- One of the two lower lengthwise members in the welded frame of a 74 kg unmanned aircraft.
- Positions are measured from its rear end. It fills the 982 mm between two upright bulkheads and is welded to both.
- Two cross members that carry the batteries meet its inner side at 298.5 and 413.5 mm.
- Two leg bulkheads cup it from below at about 775 and 825 mm. In a hard landing they push up with 650 N together.
- An equipment deck lies flat on top, with M4 screws at 551 and 891 mm. The screws are reached from above only; for service, with the batteries and their tray out, the deck is lifted a little, slid 170 mm back to clear the leg bulkheads, and then slid out sideways over the rail.
- The tilting fans add 740 N along the rail.
- Two are needed a year; dry conditions.

The landing load governs. Taken as a beam between the bulkheads, the rail sees 650 × 800 × 182 / 982 = 96 N·m. A 25 × 25 × 1.5 mm square tube then carries 99 MPa, and the 740 N along it adds 5 MPa. That is just under the 110 MPa or so at which 6061 yields beside a weld. With a 1 mm wall the bending alone would reach 136 MPa.

6061-T6 tube welds well and comes in this size, so the rail is only sawn to 982 mm and drilled. Flat sides give the cross members and bulkheads square faces to weld to.

The deck screws need threads that can be fitted from one side, so two 6 mm holes in the top wall take rivet nuts. They are countersunk to 8 mm, which lets the deck lie flat.

CAD program (build123d, mm):

```python
"""Lower rail."""

from build123d import *

AXLE_X = {1: 470, -1: -600}
RIVET_NUT_D = 6
BOX_W = 76
INNER_T = 6
FACE_X = {fore: AXLE_X[fore] - fore * (BOX_W / 2 + INNER_T) for fore in (1, -1)}  # of each inner bulkhead, toward the middle
TUBE = 25
TUBE_WALL = 1.5
RAIL_Y = (205, 177)
DECK_EDGE = 15
NUT_SINK = 8
POWER_DECK, AVIONICS_DECK = (0, -20, 350), (1, -20, 125)  # the rails it lies on, and from where to where


def deck_screws(deck):
    level, start, end = deck
    return [(x, side * RAIL_Y[level]) for x in (start + DECK_EDGE, end - DECK_EDGE) for side in (1, -1)]


def rail_sizes(level):
    """A frame tube's length, and where along it the rivet nuts go in."""
    return FACE_X[1] - FACE_X[-1], [x - FACE_X[-1] for deck in (POWER_DECK, AVIONICS_DECK) for x, y in deck_screws(deck) if y == RAIL_Y[level]]


def frame_tube(length, screws):
    with BuildPart() as tube:
        with BuildSketch(Plane.YZ):
            RectangleRounded(TUBE, TUBE, 2 * TUBE_WALL)
            RectangleRounded(TUBE - 2 * TUBE_WALL, TUBE - 2 * TUBE_WALL, TUBE_WALL, mode=Mode.SUBTRACT)
        extrude(amount=length)
        with Locations(*[(x, 0, TUBE / 2) for x in screws]):
            CounterSinkHole(RIVET_NUT_D / 2, NUT_SINK / 2, TUBE / 2, 90)
    return tube.part


result = frame_tube(*rail_sizes(0))
```
